- The tube that carries a motor's magnets and closes their magnetic circuit.
- Heights from the output face, z = 0; radii from the axis.
- Thirty arc magnets, 3 × 10.85 × 1.05 mm, bonded outside from z 4.2 to 15.05, their outer faces at r 15.85. Each sends about 1.1 T into the air gap. Sensors read their lower ends, which must stand free of iron.
- Fixed ring gear inside: r 13.55, up to z 16.6.
- Rotor hub: spigot r 13.295, z 17.5 to 20.0, under a wider flange; it drives the tube.
- Fixed coil cheeks outside, above z 15.35: r 16.03.
- A thin cover lies on z 20.0, held by fourteen thread-forming M1 screws at r 14.775, the first at −88°.
- 0.94 N m peak, 2,560 rpm. One per actuator, 1,500 actuators a year.

This piece has to conduct flux, so it is mild steel. Half a magnet's width feeds the wall: 1.5 mm × 1.1 T/1.0 mm = 1.65 T, close to saturation. The 1.0 mm wall is thus about the least that serves, and it leaves 0.23 mm to the ring gear inside.

The tube is turned. Its lower end stops at z 5.0, so the magnets reach 0.8 mm past it for the sensors. A collar 0.3 mm high stops them at the top and sets their height; 0.02 mm is left under them for adhesive.

Above, the tube thickens into a head from r 13.28 to 15.7, which clears the coil cheeks by 0.33 mm. Its bore is 0.015 mm tight on the hub's spigot. At peak the fit holds 0.94/0.0133 = 71 N round its edge. The head also has room for fourteen 0.9 mm pilot holes, 1.7 mm deep.

CAD program (FreeCAD, mm):

```python
"""Large rotor back iron."""

import FreeCAD as App
import Part
from FreeCAD import Vector
from math import cos, radians, sin

SLIP = 0.02  # slid on or bonded
EDGE = 0.2
ROOM = 0.3  # between what turns and what stands
FLOOR = 1.5
M1_PILOT = 0.9
LAMINATION = 0.35
MAGNET_OVERHANG, BACK_IRON, IRON_COLLAR, IRON_LIP = 0.3, 1.0, 0.3, 0.5
MAGNET_TAIL = 0.8  # the magnets reach past the back iron's end, down to the Hall sensors
PLANET_WIDTH, PLANET_PLAY = 5.0, 0.05
SHIM = 0.2
SHOULDER, PRELOAD_SHIM = 0.6, 0.3
RING_FLANGE = 1.3
ET2520 = (20, 25, 4)
ROTOR_COVER = 0.3
COVER_SCREWS = 14
COVER_HOLE_DEPTH = 1.7
BOARD = 0.6


class Unit:
    """What follows from a size's own numbers."""

    def __init__(self):
        # Levels, from the rear cover's floor up
        self.floor_top = self.belly_z + FLOOR
        self.ring_z = self.floor_top - BOARD
        self.ring_flange_top = self.ring_z + RING_FLANGE
        self.lower_bearing_z = self.ring_z + 0.2
        self.shim_z = self.lower_bearing_z + self.bearing[2]
        self.carrier_z = self.shim_z + PRELOAD_SHIM
        self.planet_z = self.carrier_z + SHIM + PLANET_PLAY
        self.plate_z = self.planet_z + PLANET_WIDTH + PLANET_PLAY + SHIM
        self.ring_top = self.plate_z + self.bearing[2]
        self.hub_z = self.ring_top + SHOULDER + ROOM
        self.iron_top = self.deck - ROTOR_COVER
        self.magnet_z = self.ring_flange_top + ROOM
        self.iron_z = self.magnet_z + MAGNET_TAIL
        self.stack_z = self.iron_z + MAGNET_OVERHANG
        self.stack_top = self.stack_z + self.laminations * LAMINATION
        self.magnet_top = self.stack_top + MAGNET_OVERHANG
        # Radii, from the gears out
        self.magnet_r = self.stator_r - self.air_gap
        self.iron_r = self.magnet_r - self.magnet - SLIP
        self.iron_bore_r = self.iron_r - BACK_IRON
        self.lip_r = self.iron_bore_r - IRON_LIP
        self.cover_screw_r = (self.hub_r + 0.05 + self.head_r) / 2


def around(count, first=0):
    return [first + k * 360 / count for k in range(count)]


def polar(r, angle):
    return r * cos(radians(angle)), r * sin(radians(angle))


class Large(Unit):
    # Base
    belly_z = 1.7
    # Hub
    hub_r = 13.8
    deck, head_r, cover_screw_angle = 20.3, 15.7, -88
    # Stator
    stator_r = 16.1
    laminations = 27
    # Rotor and gears
    air_gap, magnet = 0.25, 1.05
    bearing = ET2520


LARGE = Large()


def corners(section):
    """A section's points, with each chamfer opened into two."""
    points = []
    for before, here, after in zip(section[-1:] + section[:-1], section, section[1:] + section[:1]):
        at = Vector(here[0], 0, here[1])
        if len(here) > 2:
            points += [at + (Vector(p[0], 0, p[1]) - at).normalize() * here[2] for p in (before, after)]
        else:
            points.append(at)
    return points


def half_section(section):
    points = corners(section)
    return Part.Face(Part.makePolygon(points + points[:1]))


def on_circle(r, angles, z):
    return [Vector(*polar(r, angle), z) for angle in angles]


def back_iron_section(s):
    """A tube round the ring gear. The magnets are set against its collar in a comb, and its head sits on the hub."""
    collar = s.iron_r + IRON_COLLAR
    return [(s.lip_r, s.iron_top, EDGE), (s.head_r, s.iron_top, 0.1), (s.head_r, s.hub_z, 0.1), (collar, s.hub_z), (collar, s.magnet_top),
            (s.iron_r, s.magnet_top), (s.iron_r, s.iron_z, 0.1), (s.iron_bore_r, s.iron_z, EDGE), (s.iron_bore_r, s.hub_z), (s.lip_r, s.hub_z)]


def cover_screw_places(s, z):
    return on_circle(s.cover_screw_r, around(COVER_SCREWS, s.cover_screw_angle), z)


s = LARGE

iron = half_section(back_iron_section(s)).revolve(Vector(0, 0, 0), Vector(0, 0, 1), 360)
holes = [Part.makeCylinder(M1_PILOT / 2, COVER_HOLE_DEPTH, place, Vector(0, 0, -1))
         for place in cover_screw_places(s, s.iron_top)]
iron = iron.cut(holes)

result = iron
Part.show(result)
```
